Between a toy's crank and its rocking head we need a link that is firm in normal running and gives way when a child holds the head. Datum: the head's pivot, heights in mm. The crank pin, Ø13 and 7.4 long, circles at 4 radius about an axle 23 below the pivot, at 50 turns a minute. The head's lever offers a Ø13 ring round the pivot, a keeper whose underside is 7.4 above it, and a lug 13.1 wide, 9.4 below it.

The link must stay firm to 0.07 N·m about the pivot and pass no more than 0.2 N·m, with the head held up to 13° to one side and the crank at any angle. Play on the pin should stay near 0.1, or the head knocks. It runs in grease. Yearly need: 60,000.

A bent strip can be both fork and overload spring. The bow sits over the ring, under the keeper with 0.25 mm to spare, and two prongs 13.1 mm apart run down past the pin. Its centre gets as low as 27 mm, so the prongs end at 29.5.

To be firm first and soft later, the prongs are bent 5° further inwards than they sit, and so grip the lug. Below about 0.09 N·m, by estimate, nothing moves; above it one prong lifts off and the crank runs on. This works at the dead centres too.

The strip is 0.6 × 6 mm spring steel. Each prong narrows to 3.4 mm just below the pivot's height, so that bending is shared along the bow and not gathered at one spot. There 0.2 N·m gives 200/(3.4 × 0.6²/6) = 980 MPa, which needs hard strip blanked along its grain and stress relieved after bending. Both limits are to be tested.

The part in build123d (millimetres):

```python
"""Fork spring. The fork that the crank runs in: a bow of spring strip, whose prongs grip the lever's lug.
If the head is held or forced, at any angle of the crank, one prong lifts off the lug. The waists spread the bending over the whole bow.
It is drawn as it sits on the lug. Before fitting, each prong leans 5 degrees further inwards; make it to that shape."""

from build123d import *

CRANK_PIN_D = 13
FORK_T = 0.6
FORK_W = 6
FORK_L = 29.5
FORK_CROWN = 0.8
FORK_WAIST, FORK_WAIST_Z, FORK_WAIST_R = 3.4, (6.4, 0, -5, -8.5), 5  # the strip is waisted between crown and lug, at these heights above the pivot
FORK_PLAY = 0.1  # on the crank pin and on the lever's ring; small, so that the head can't fall from prong to prong
FORK_GAP = CRANK_PIN_D + FORK_PLAY


def fork_waist():
    """The corners of the notch in each edge of the fork's strip: half width and height."""
    return [(width / 2, z) for width, z in zip((FORK_W, FORK_WAIST, FORK_WAIST, FORK_W), FORK_WAIST_Z)]


half, top = (FORK_GAP + FORK_T) / 2, FORK_CROWN / 2
with BuildPart() as spring:
    with BuildSketch(Plane.XZ):
        with BuildLine():
            for side in (1, -1):
                prong = Line((side * half, -FORK_L), (side * half, top))
                JernArc(prong @ 1, prong % 1, half - top, side * 90)
            Line((-top, half), (top, half))
        trace(line_width=FORK_T)
    extrude(amount=FORK_W / 2, both=True)
    with BuildSketch(Plane.YZ) as notches:
        Polygon(*fork_waist(), align=None)
        fillet(notches.vertices().group_by(Axis.X)[0], FORK_WAIST_R)
        mirror(about=Plane.YZ)
    extrude(amount=FORK_GAP, both=True, mode=Mode.SUBTRACT)

result = spring.part
```
